On the robot's caster, the head of the axle bolt sticks out from the fork, where string and weeds can catch on it. Give it a smooth surround that stays put.

Datum: the fork leg's outer face, on the bolt's axis. The bolt is an M8 × 60 socket head screw with a head 13 mm in diameter and 8 mm high. It passes through the fork, 47 mm wide overall, to a lock nut 9.2 mm high, and at least one thread must show beyond the nut. A hex key must still reach the head. The part turns with the fork, close to the road, in dust, water and paint. We need 300 a year.

If the bolt clamps the collar itself, nothing else has to hold it. So the collar has a floor that lies under the bolt's head. Fork, nut and one 1.25 mm thread use 57.5 mm of the 60 mm bolt, which leaves 2.5 mm at most; I make the floor 1.5 mm.

The wall stands round the head, 20 mm outside and 14 mm inside, so the head drops in with 0.5 mm all round. At 9 mm the collar covers all but the last 0.5 mm of the head, and its open end admits the key. A 1 mm chamfer takes off the outer edge, where things would catch.

Every surface is round, so the part is turned from 6061-T6 bar with an 8.4 mm hole for the bolt. Black anodising protects it from the road.

CAD program (build123d, mm):

```python
"""Axle collar."""

from build123d import *

M8_CLEAR = 8.4
COLLAR_OD, COLLAR_L = 20, 9


def outline(points, plane=Plane.XZ):
    """A sketch through points. A third number rounds that corner, or chamfers it if it is negative."""
    with BuildSketch(plane) as sketch:
        with BuildLine():
            Polyline([p[:2] for p in points], close=True)
        make_face()
        for u, v, size in (p for p in points if len(p) > 2):
            corner = sketch.vertices().sort_by_distance((u, v, 0))[0]
            fillet(corner, size) if size > 0 else chamfer(corner, -size)
    return sketch.sketch


def collar_profile():
    return [(COLLAR_OD / 2, 0), (COLLAR_OD / 2, COLLAR_L, -1)], [(M8_CLEAR / 2, 0), (M8_CLEAR / 2, 1.5), (7, 1.5), (7, COLLAR_L)]


outside, inside = collar_profile()
with BuildPart() as collar:
    revolve(outline(outside + inside[::-1]), Axis.Z)

result = collar.part
```
